Design the panel that closes the long side of a lab vehicle's frame below its deck, hiding tubes and cables. It is seen by every visitor.

Measure from the frame's front end and from the floor:
- The deck's underside is at 310 mm; a steel sill's top is at 145 mm and must stay clear.
- The deck runs from 0 to 1,005 mm and overhangs the frame's outer face by 30 mm. The panel stays within it.
- Four upright tubes, 25 mm square, lie in the frame's outer face. The front one, centred at 17.5 mm, has no screw holes. The others are centred at 230, 585 and 925 mm. Each of these three has two screw holes, at heights of 205 and 270 mm, for 4.8 x 22 tapping screws driven outward from inside the tube, through 1.5 mm of wall.
- No screw may show outside.
- Left and right sides are alike; ten panels a year.

Screws from inside need enough wood to bite without coming through. A 22 mm screw passes 1.5 mm of steel and goes 20.5 mm into the board, so 25 mm plywood suits. The pilot holes are 3.4 mm across and 21.5 mm deep, which leaves 3.5 mm of clean face. The board also stays 5 mm inside the deck's edge.

It is 970 x 145 mm. Its top meets the deck at 310 mm and its lower edge stops at 165 mm, 20 mm above the sill. Lengthwise it runs from 20 to 990 mm, so both ends sit under the deck. The front tube spans 5 to 30 mm: the board rests on its rear 10 mm without a screw, and the other 15 mm stay in view. This misses the need to hide the tubes. The board must start at 5 mm instead of 20 and so be 985 mm long; its rear end and the heights and places of its screws on the frame stay.

The holes lie 32.5 mm above and below the board's middle line. Turned half round about its length, the same board therefore fits the other side, and the shop routs only one pattern.

The part in CadQuery (millimetres):

```python
"""Side board. Origin: the middle of the face that lies on the tubes; x runs to the rear, z outward, and y up on the left side, down on the right.
The constants give heights from the floor, and lengthwise places from the drive axle, 25 behind the frame's front end."""

import cadquery as cq

TUBE = 25
NOSE_Y = -25
SILL_Z, POST_L = 145, 140  # top of the lower angles
RAIL_Z = SILL_Z + POST_L  # underside of the upper tubes
STUB_L = 230
POST_Y = (-7.5, NOSE_Y + STUB_L, 560, 900)
PLY = 25
SIDE_L, SIDE_H, SIDE_FRONT = 970, 145, -5
SIDE_Y, SIDE_Z = SIDE_FRONT + SIDE_L / 2, RAIL_Z + TUBE - SIDE_H / 2
SIDE_SCREW_PITCH = 65
FRAME_PILOT = 3.4
PILOT_DEPTH = 21.5
SIDE_SCREW_Z = [SIDE_Z + side * SIDE_SCREW_PITCH / 2 for side in (-1, 1)]
SIDE_PILOTS = [(y - SIDE_Y, z - SIDE_Z) for y in POST_Y[1:] for z in SIDE_SCREW_Z]

board = (
    cq.Workplane("XY")
    .box(SIDE_L, SIDE_H, PLY, centered=(True, True, False))
    .pushPoints(SIDE_PILOTS)
    .circle(FRAME_PILOT / 2)
    .cutBlind(PILOT_DEPTH)
)

result = board
```
